Between the two posts of a robot's mast, one piece holds screen, speaker and two cameras. Heights count from the floor, depths forward from the posts' rear faces. The posts' inner flanks are 290 mm apart, with M4 threads 22 mm deep, at 505 and 700 mm. Three units, 29 mm thick, face forward, 1 mm behind a cover whose inside lies 89 mm deep: a 380 g touch screen (VESA 75) centred at 691 mm, a camera at 590 mm with M4 threads 45 mm apart, and a speaker at 520 mm, threads 30 mm apart. Each has its lead at the back. A second camera, 90 x 25 x 22 mm, M4 threads 45 mm apart, looks 45 degrees down from 449 mm up, 78 mm deep. A button's 19 mm plug comes through 112 mm left of centre at 695 mm. Fingers press the screen with 20 N. Yearly need: 300.

All the forward units have the same depth, so one flat face 59 mm ahead of the posts' rear faces serves them. It is 2 mm aluminium 5052, laser-cut, with three bends.

Two flanges, 46 mm deep, run back along the posts to reach their threads and stiffen the upright edges. They measure 289.6 mm over all, for 0.2 mm a side, and their holes are 5 mm for M4, so the panel can be set behind the cover.

At the foot a 70 mm wide tab is bent forward by 45 degrees. The second camera hangs under it and looks along it, so the bend itself sets the view and no bracket is needed.

A 20 N press in the middle of the 290 mm span bends the sheet by roughly 1 mm. Each forward unit has a 16 mm hole behind it for its lead, and the button's plug passes a 26 mm hole. The panel is anodised.

The part in build123d (millimetres):

```python
"""Screen panel.

x runs to the robot's right from midway between the posts, y forward, z up from the floor; the posts' rear faces lie at y = 323.
"""

from build123d import *

release_x, release_z, release_room = -112, 695, 26   # brake release button
post_x = 160
post_w = 30
panel_y, panel_t, panel_z, panel_top, panel_flange = 382, 2, 490, 738, 46
panel_screw_y, panel_screw_zs = 345, (505, 700)
screen_z = 691
vesa = 75
camera_z = 590
camera_pitch = 45
speaker_z = 520
speaker_pitch = 30
floor_tilt = 45
floor_camera_s = 30
floor_tab = (70, 38)
clearance = {3: 3.4, 4: 4.5, 5: 5.5, 6: 6.6, 8: 9}
UP = (0, 0, 1)
DOWN = (0, 0, -1)
BACK = (0, -1, 0)
SIDES = (1, -1)                                      # right, left


def at(point, z_dir=UP, x_dir=None):
    """The place at a point whose z axis looks along z_dir."""
    return Plane(point, x_dir=x_dir, z_dir=z_dir).location


def grid(dx, dy, x=0, y=0):
    """The corners of a hole pattern."""
    return [(x + i * dx / 2, y + j * dy / 2) for i in (-1, 1) for j in (-1, 1)]


def facing(y):
    """The plane across the robot at y, with x to the right and its own y up; it looks backward."""
    return Plane.XZ.offset(-y)


def bores(d, depth, places):
    """Holes of one size, each from its place down its z axis."""
    return [place * Solid.make_cylinder(d / 2, depth, Plane((0, 0, -depth))) for place in places]


def flange(start, end, inward, way, height, t, r=None):
    """A right-angled bend with its leg. start to end is the sharp outer corner; the flat lies toward inward and ends r + t from it."""
    r = r or t
    start, end, inward, way = map(Vector, (start, end, inward, way))
    with BuildPart() as leg:
        with BuildSketch(Plane(start, x_dir=inward, z_dir=inward.cross(way))):
            with BuildLine():
                RadiusArc((r + t, 0), (0, r + t), r + t)
                Polyline((0, r + t), (0, height), (t, height), (t, r + t))
                RadiusArc((t, r + t), (r + t, t), -r)
                Line((r + t, t), (r + t, 0))
            make_face()
        extrude(amount=(end - start).length, dir=(end - start).normalized())
    return leg.part


def slanted_leg(edge, width, angle, length, t):
    """A bend through an angle with its leg. edge lies in the middle of the flat's edge, on the bend's outside: x leaves the flat, and it bends toward y."""
    with BuildPart() as leg:
        with BuildSketch(edge):
            with BuildLine():
                outer, inner = JernArc((0, 0), (1, 0), 2 * t, angle), JernArc((0, t), (1, 0), t, angle)
                Polyline(outer @ 1, outer @ 1 + (outer % 1) * length, inner @ 1 + (outer % 1) * length, inner @ 1)
                Line((0, 0), (0, t))
            make_face()
        extrude(amount=width / 2, both=True)
    return leg.part


def on_leg(edge, angle, t, along, aside=0):
    """The place on the outside of a slanted leg: x runs along the leg and z looks away from it."""
    return edge.location * Pos(0, 2 * t, aside) * Rot(0, 0, angle) * Pos(along, -2 * t, 0) * Rot(90, 0, 0)


panel_x = post_x - post_w / 2 - 0.2
screen_spots = grid(vesa, vesa, 0, screen_z)
camera_spots = [(s * camera_pitch / 2, camera_z) for s in SIDES]
speaker_spots = [(s * speaker_pitch / 2, speaker_z) for s in SIDES]
panel_lead_spots = [(0, screen_z), (0, camera_z), (0, speaker_z)]
floor_tab_edge = Plane((0, panel_y - panel_t, panel_z), x_dir=DOWN, z_dir=(1, 0, 0))
floor_camera_place = on_leg(floor_tab_edge, 90 - floor_tilt, panel_t, floor_camera_s)
floor_camera_spots = [(0, s * camera_pitch / 2) for s in SIDES]

t = panel_t
with BuildPart() as panel:
    with BuildSketch(facing(panel_y)):
        with Locations((0, (panel_z + panel_top) / 2)):
            Rectangle(2 * (panel_x - 2 * t), panel_top - panel_z)
        with Locations(screen_spots + camera_spots + speaker_spots):
            Circle(clearance[4] / 2, mode=Mode.SUBTRACT)
        with Locations(panel_lead_spots):
            Circle(8, mode=Mode.SUBTRACT)
        with Locations((release_x, release_z)):
            Circle(release_room / 2, mode=Mode.SUBTRACT)
    extrude(amount=t)
    for s in SIDES:
        add(flange((s * panel_x, panel_y, panel_z), (s * panel_x, panel_y, panel_top), (-s, 0, 0), BACK, panel_flange, t))
        add(bores(clearance[4] + 0.5, t, [at((s * panel_x, panel_screw_y, z), (s, 0, 0)) for z in panel_screw_zs]), mode=Mode.SUBTRACT)
    add(slanted_leg(floor_tab_edge, floor_tab[0], 90 - floor_tilt, floor_tab[1], t))
    add(bores(clearance[4], t, [floor_camera_place * Pos(x, y) for x, y in floor_camera_spots]), mode=Mode.SUBTRACT)

result = panel.part
```
